- Holds the stepper motor of a small lead-screw slide upright on a flat plate. The motor's own bearings take the screw's thrust.
- Datum: the plate's face, straight below the screw axis, at the motor's front face.
- Motor: 42 mm square, axis 22 mm above the plate; pilot 22 mm across and 1.8 mm high; four M3 threads, 5 mm deep, on a 31 mm square.
- Plate: two holes for M4 screws from below, 8 mm either side of the axis and 4 mm ahead of the motor's face. The screws stand 6.5 mm out of the plate.
- The moving nut's screw heads come as near as 10 mm ahead of the motor's face.
- Load: 120 N along the screw, either way, and 0.4 N m.
- Dry, indoors; 600 a year.

The nut leaves only about 10 mm, so I make the mount one upright plate 8 mm thick, with no foot. It is milled from 6061 in two set-ups, and the edge holes are drilled in a jig.

The 22.1 mm bore centres the motor on its pilot. The M3 heads must not meet the nut, so they sink into counterbores 4 mm deep. That leaves 4 mm under the head, and an M3x8 reaches 4 mm into the motor's 5 mm of thread.

Two M4 threads go up into the lower edge. The thrust acts 22 mm above the plate and tips the mount about an edge only 4 mm from the screws: 120 x 22 / 4 = 660 N, or 330 N a screw, which M4 carries. The threads stand 16 mm apart, between the lower motor screws, and end below the bore.

At 44 by 43 mm the plate just backs the motor's face. It is anodised black.

The part in CadQuery (millimetres):

```python
"""Motor mount. x runs from the motor toward the nut, z up from the plate.

The origin lies on the plate's face, 8 ahead of the motor's face and 12 beside the screw axis: the brief's datum is at (-8, 12, 0)."""

import math
import cadquery as cq

PITCH = {2.5: 0.45, 3: 0.5, 4: 0.7, 5: 0.8, 6: 1, 8: 1.25}
CLEAR = {2.5: 2.9, 3: 3.4, 4: 4.5, 5: 5.5, 6: 6.6}
SINK = {3: 6, 4: 8, 5: 10, 6: 11}
nema17_holes, nema17_pilot = 31, 22  # NEMA 17
pilot_play = 0.1
screw_at = (12, 22)
mount_t = 8
mount_holes = (screw_at[0] - 16 / 2, screw_at[0] + 16 / 2)


def tapped_hole(size, length):
    """A blind tapped hole up from the origin; it ends in the drill's point."""
    pitch = PITCH[size]
    core, deep = size - pitch, length + 3 * pitch
    tip = deep + core / 2 / math.tan(math.radians(59))
    return (
        cq.Workplane("XZ")
        .polyline([(0, 0), (size / 2, 0), (size / 2, length), (core / 2, length), (core / 2, deep), (0, tip)])
        .close()
        .revolve(360, (0, 0), (0, 1))
    )


screw_axis = cq.Workplane("YZ", origin=(0, *screw_at))

p = (
    cq.Workplane("XY")
    .box(mount_t, 44, 43, centered=False)
    .translate((-mount_t, screw_at[0] - 22, 0))
    .copyWorkplane(screw_axis)
    .hole(nema17_pilot + pilot_play)
    .faces("<X")
    .edges("%CIRCLE")
    .chamfer(0.5)
    .edges("|X and >Z")
    .fillet(3)
    .copyWorkplane(screw_axis)
    .rect(nema17_holes, nema17_holes, forConstruction=True)
    .vertices()
    .cboreHole(CLEAR[3], SINK[3], 4)
)

for y in mount_holes:
    p = p.cut(tapped_hole(4, 8).translate((-mount_t / 2, y, 0)))

result = p
```
